Two servo motors in a robot arm each stand on a mount that lets a fitter tension a toothed belt. The motor has a 60 mm square flange with four holes for M5 screws on a 70 mm circle, at 45° to its sides, and a 50 mm pilot, 3 mm high. From the motor's axis, with x along the belt, the frame offers four M5 threads at x ±17 and y ±48 mm. The motor weighs 1.7 kg, and its belt pulls with up to 200 N, 21 mm below the flange. It must be able to shift 2.5 mm either way along x; both motors of a robot use the same mount, which makes 800 a year.

The mount only has to join two flat hole patterns and slide, so a flat plate does it: 62 x 114 mm, laser cut, with no bends.

I take 5 mm mild steel. The motor's screws come from above through its flange, so the plate itself must hold their threads, and 5 mm of steel gives an M5 its full diameter of engagement. Aluminium of that thickness would strip sooner. The 50.3 mm hole centres the pilot, which is shorter than the plate is thick and so stays clear of the frame.

Four slots, 5.5 mm wide and 5 mm between the centres of their ends, lie over the frame's threads and run along the belt. That gives the 2.5 mm either way. At y = 48 they are well outside the 60 mm flange, so a key reaches their screws with the motor in place. The plates are tumbled to take off the cut edges, and zinc plated.

CAD program (build123d, mm):

```python
"""Motor plate."""

import math
from types import SimpleNamespace as Sizes
from build123d import *

DOWN = (Align.CENTER, Align.CENTER, Align.MAX)
PITCH = {2.5: 0.45, 3: 0.5, 4: 0.7, 5: 0.8, 6: 1, 8: 1.25, 10: 1, 16: 1, 20: 1}  # fine from M10
CLEAR = {2.5: 2.9, 3: 3.4, 4: 4.5, 5: 5.5, 6: 6.6, 8: 9}


def polar(r, angle):
    return r * math.cos(math.radians(angle)), r * math.sin(math.radians(angle))


def circle(d, count, start=0):
    """Points on a bolt circle."""
    return [polar(d / 2, start + 360 * k / count) for k in range(count)]


def pair(*points):
    """Each point and its twin on the other side of the x axis."""
    return [(x, side * y) for x, y in points for side in (1, -1)]


def level(z, x=0, y=0):
    """A face that looks up."""
    return Plane((x, y, z), x_dir=(1, 0, 0), z_dir=(0, 0, 1))


def outline(corners, plane=Plane.XY):
    """A face through corners (x, y), or (x, y, radius) where one is rounded."""
    edges, ends = [], []
    for before, here, after in zip(corners[-1:] + corners[:-1], corners, corners[1:] + corners[:1]):
        at = Vector(here[:2])
        if len(here) == 2 or not here[2]:
            ends.append((at, None, at))
            continue
        a, b = (Vector(before[:2]) - at).normalized(), (Vector(after[:2]) - at).normalized()
        half = math.radians(a.get_angle(b)) / 2
        run = here[2] / math.tan(half)
        ends.append((at + a * run, at + (a + b).normalized() * (here[2] / math.sin(half) - here[2]), at + b * run))
    for (start, mid, end), following in zip(ends, ends[1:] + ends[:1]):
        if mid is not None:
            edges.append(Edge.make_three_point_arc(start, mid, end))
        if (following[0] - end).length > 1e-6:
            edges.append(Edge.make_line(end, following[0]))
    return plane * Face(Wire(edges))


def oblong(x0, x1, y0, y1, r=0):
    return [(x0, y0, r), (x1, y0, r), (x1, y1, r), (x0, y1, r)]


def bored(plane, points, d, depth):
    """Cuts flat-bottomed or through holes into the part being built, from a face inward."""
    with Locations(*(plane * Pos(*p) for p in points)):
        Cylinder(d / 2, depth, align=DOWN, mode=Mode.SUBTRACT)


def pilot_depth(m, depth):
    """How deep a blind thread's core hole is drilled."""
    return round(depth + 2 * PITCH[m], 1)


def tapped(plane, points, m, depth, through=False):
    """Cuts threads of that depth; a blind one has its core hole beyond."""
    bored(plane, points, m, depth)
    if not through:
        bored(plane, points, m - PITCH[m], pilot_depth(m, depth))


SERVO = Sizes(side=60, pilot=50, pcd=70, flange_t=7, shaft=14, shaft_l=30, motor_l=68, brake_l=32, encoder_l=14, belt_z=-21)
SERVO_SCREWS = circle(SERVO.pcd, 4, 45)
MOTOR_PLATE_T, MOTOR_SLOT, MOTOR_FEET = 5, 5, pair((-17, 48), (17, 48))
MOTOR_PLATE = oblong(-31, 31, -57, 57, 6)

with BuildPart() as plate:
    with BuildSketch():
        add(outline(MOTOR_PLATE))
        Circle(SERVO.pilot / 2 + 0.15, mode=Mode.SUBTRACT)
        with Locations(*MOTOR_FEET):
            SlotCenterToCenter(MOTOR_SLOT, CLEAR[5], mode=Mode.SUBTRACT)
    extrude(amount=MOTOR_PLATE_T)
    tapped(level(MOTOR_PLATE_T), SERVO_SCREWS, 5, MOTOR_PLATE_T, through=True)

result = plate.part
```
